The right side of an instrument's sheet-metal tower is to be continued rearward from a front piece that ends at a vertical edge. Datum: that edge's foot on the outer face; y rearward, x outward, z up from the top plate.

- The front piece is 1.2 mm mild steel: a wall 129 mm high with an outward foot flange 14.5 mm wide. Between z 33.5 and 54 it is open. The two must become one flush surface.
- The tower ends at y 111.
- Top plate: M3 threads at x 7, y 39 and 101. Outside, nothing else stands within 20 mm of the wall.
- Lid: 1.2 mm thick, flush with the wall's top; its M3 screw comes down at x -8, y 54.5.
- Back panel: M3 nuts behind the wall at y 82 and 103, z 50.
- Clean air, isopropanol. 300 a year.

To run on flush from 1.2 mm mild steel, this wall is the same thickness in DC01, butt-welded by TIG and dressed. The weld joins wall and flange; between z 33.5 and 54 my front edge simply ends the opening. Nickel plating waits until after welding, so that it covers the seam.

The blank is laser-cut and bent twice. The foot folds outward, where its two M3 screws can be reached with the tower closed. It ends 2 mm before the wall does, and its rear toe is cut off at 5 mm.

The lid's tab folds inward, 10 mm wide, with its upper face 1.2 mm below the wall's top, so the lid lies flush. Its 4.2 mm hole takes an M3 clinch nut, since 1.2 mm of sheet is too thin for a thread. The back panel brings its own nuts, so two 3.4 mm holes are enough there.

The model, in build123d:

```python
"""Tower side. The brief's datum lies at x 66, y 49, z 0 here; the axes point the same ways."""

import math
from build123d import *

UP = (0, 0, 1)
DOWN = (0, 0, -1)
LEFT = (-1, 0, 0)
REAR = (0, 1, 0)
SIDES = (1, -1)


def span(size, middle=0):
    return middle - size / 2, middle + size / 2


def on_z(z, points):
    return [(x, y, z) for x, y in points]


CLEAR = {2: 2.4, 2.5: 2.9, 3: 3.4, 4: 4.5, 5: 5.5, 6: 6.6}
CLINCH = {3: (4.2, 6.3, 1.5), 4: (5.4, 7.9, 2)}  # shank, body, height
BASE_L = 320
HALF_L = BASE_L / 2
TOP_Z = 165
SKIN = 1.2
RELIEF = 2
TAB_W = 10
TAB_REACH = 13
TOWER_W, TOWER_Y, TOWER_TOP = 132, 5, 294
TOWER_H = TOWER_TOP - TOP_Z
THROAT_Z = (198.5, 219)
THROAT_Y = 49
FOOT_EDGE = 80.5
FOOT_Y = (14, 158)
FOOT_TOE = 5
TOWER_FEET = [(s * 73, y) for s in SIDES for y in (26, 88, 150)]
LID_FRONT_SCREW, LID_SIDE_SCREW = (49, 13), (58, 103.5)
LID_SCREWS = [(s * x, y) for s in SIDES for x, y in (LID_FRONT_SCREW, LID_SIDE_SCREW)]
BACK_LUG_Z, BACK_LUG_Y = 215, (131, 152)
SIDE_SEAM = THROAT_Y  # the whole U is too deep for the brake: the right wall is butt-welded on here and dressed flush


def seat(at, out, x_dir=None):
    """The place of a part whose own z axis points along out."""
    return Plane(origin=at, z_dir=out, x_dir=x_dir).location


def block(x, y, z, mode=Mode.ADD):
    with Locations((min(x), min(y), min(z))):
        Box(abs(x[1] - x[0]), abs(y[1] - y[0]), abs(z[1] - z[0]), align=Align.MIN, mode=mode)


def pocket(x, y, z):
    block(x, y, z, Mode.SUBTRACT)


def boss(points, along, d, length, mode=Mode.ADD):
    with Locations(*[seat(p, along) for p in points]):
        Cylinder(d / 2, length, align=(Align.CENTER, Align.CENTER, Align.MIN), mode=mode)


def bore(points, along, d, depth):
    """Through holes, or flat-bottomed ones."""
    boss(points, along, d, depth, Mode.SUBTRACT)


def prism(section, axis, limits, mode=Mode.ADD):
    """Extrudes a section between two coordinates. It is drawn in y, z for "X"; x, z for "Y"; x, y for "Z"."""
    low, high = sorted(limits)
    plane = {"X": Plane.YZ.offset(low), "Y": Plane.XZ.offset(-high), "Z": Plane.XY.offset(low)}[axis]
    extrude(plane * section, amount=high - low, dir=plane.z_dir, mode=mode)


def rectangle(u, v, radius=0, corner=0):
    with BuildSketch() as section:
        with Locations((sum(u) / 2, sum(v) / 2)):
            Rectangle(abs(u[1] - u[0]), abs(v[1] - v[0]))
        if radius:
            fillet(section.vertices(), radius)
        if corner:
            chamfer(section.vertices(), corner)
    return section.sketch


def folded(points, t):
    """The section of a sheet whose middle runs through points; every bend has an inside radius of t."""
    points = [Vector(p) for p in points]
    ways = [(b - a).normalized() for a, b in zip(points, points[1:])]
    with BuildSketch() as section:
        with BuildLine():
            ends = []
            for side in SIDES:
                offs = [Vector(-w.Y, w.X) * (side * t / 2) for w in ways]
                here = start = points[0] + offs[0]
                for corner, a, b, off_a, off_b in zip(points[1:], ways, ways[1:], offs, offs[1:]):
                    back = 1.5 * t * math.tan(math.radians(a.get_angle(b)) / 2)
                    Line(here, corner - a * back + off_a)
                    here = corner + b * back + off_b
                    TangentArc(corner - a * back + off_a, here, tangent=a)
                Line(here, points[-1] + offs[-1])
                ends.append((start, points[-1] + offs[-1]))
            for a, b in zip(*ends):
                Line(a, b)
        make_face()
    return section.sketch


def tab(at, toward_edge, along, width=TAB_W, reach=TAB_REACH, pad=0, t=SKIN):
    """A tab bent square from the edge of a cover's wall, between two reliefs. at: where the middles of wall and tab cross; pad: its width past the bend."""
    plane = Plane(origin=at, x_dir=along, z_dir=Vector(along).cross(Vector(toward_edge)))
    root = 2 * t  # the reliefs reach half a thickness past the bend
    extrude(plane * rectangle(span(t), span(2 * root)), amount=width / 2 + RELIEF, both=True, mode=Mode.SUBTRACT)
    extrude(plane * folded([(0, -root), (0, 0), (reach, 0)], t), amount=width / 2, both=True)
    if pad:
        extrude(plane * rectangle((root + t, reach), span(t)), amount=pad / 2, both=True)


def tower_walls():
    """Front and side walls with their foot flanges. Origin in the middle of the top plate's face."""
    x, y, lid_tab = (TOWER_W - SKIN) / 2, TOWER_Y + SKIN / 2, TOWER_H - 1.5 * SKIN
    prism(folded([(-x, HALF_L), (-x, y), (x, y), (x, HALF_L)], SKIN), "Z", (0, TOWER_H))
    pocket(span(TOWER_W), (TOWER_Y, THROAT_Y), [z - TOP_Z for z in THROAT_Z])
    for s in SIDES:
        tab((s * x, sum(FOOT_Y) / 2, SKIN / 2), DOWN, (s, 0, 0), FOOT_Y[1] - FOOT_Y[0], FOOT_EDGE - x)
        tab((s * LID_FRONT_SCREW[0], y, lid_tab), UP, REAR)
        tab((s * x, LID_SIDE_SCREW[1], lid_tab), UP, (-s, 0, 0))
    toes = edges().filter_by(Axis.Z).group_by(Axis.X)
    chamfer(toes[0] + toes[-1], FOOT_TOE)
    bore(on_z(0, TOWER_FEET), UP, CLEAR[3], SKIN)
    bore(on_z(TOWER_H - SKIN, LID_SCREWS), DOWN, CLINCH[3][0], SKIN)
    bore([(TOWER_W / 2, v, BACK_LUG_Z - TOP_Z) for v in BACK_LUG_Y], LEFT, CLEAR[3], TOWER_W)


with BuildPart() as side:
    tower_walls()
    block((0, FOOT_EDGE), (SIDE_SEAM, HALF_L), (0, TOWER_H), Mode.INTERSECT)

result = side.part
```
